Fingers must stay out of a belt drive that runs at 13 m/s, and the belt has to be reached for service. This part closes the drive's cast case.

The case is symmetrical about a centre line. Distances run along that line from the motor's axis, then half heights. At its back the outline has corners at -59/52, -51/60, 117/60, 140/78, 281/78 and 304/60, rounded 4 mm. Draft makes it 0.9 mm smaller all round at the rim, where this part lies. Six M4 threads stand in the rim at -49/50, 145/69 and 279/69, on both sides of the line.

The motor pulley turns 1 mm below the rim's plane, so nothing may reach inwards. There is no load but a hand or a knock. People touch its edges. It needs paint to match the case; 200 a year.

With the pulley 1 mm behind it, the cover has to be a flat sheet: no ribs, no folded edge on the inside. I cut it by laser from 2 mm DC01, which needs no tool at this volume.

The outline follows the case's corners but is set in by 0.9 mm. That matches the drafted rim, so the edge neither overhangs nor leaves a step.

Six holes of 4.5 mm take M4 screws. They are more than twice as wide as the sheet is thick, which a laser cuts cleanly. The half millimetre of play covers the spread of the tapped holes.

At 361 mm the sheet is too long for our tumbler, so its outline is chamfered 0.5 mm on both faces on the mill. Paint then covers the edge properly, and a hand meets no burr.

CAD program (CadQuery, mm):

```python
"""Belt cover. x runs along the case's centre line, which lies at y = 82; the motor's axis stands at x = -251. The face at z = 2 lies on the rim."""

import cadquery as cq

EDGE_BREAK = 0.5
INPUT_Z = 82
M4_CLEAR = 4.5
CASE_CORNER = 4
LID_T = 2
LID_INSET = 0.9
CASE_HALF = [(-310, 52), (-302, 60), (-134, 60), (-111, 78), (30, 78), (53, 60)]
CASE_OUTLINE = [(y, INPUT_Z - h) for y, h in CASE_HALF] + [(y, INPUT_Z + h) for y, h in reversed(CASE_HALF)]
LID_SCREWS = [(y, INPUT_Z + side * h) for y, h in ((-300, 50), (-106, 69), (28, 69)) for side in (-1, 1)]

blank = cq.Wire.makePolygon([cq.Vector(y, z, 0) for y, z in CASE_OUTLINE], close=True)
blank = blank.fillet2D(CASE_CORNER, blank.Vertices())

lid = (
    cq.Workplane("XY")
    .newObject([blank])
    .toPending()
    .offset2D(-LID_INSET)
    .extrude(LID_T)
    .faces("|Z")
    .edges()
    .chamfer(EDGE_BREAK)
    .faces(">Z")
    .workplane(origin=(0, 0, 0))
    .pushPoints(LID_SCREWS)
    .hole(M4_CLEAR)
)

result = lid
```
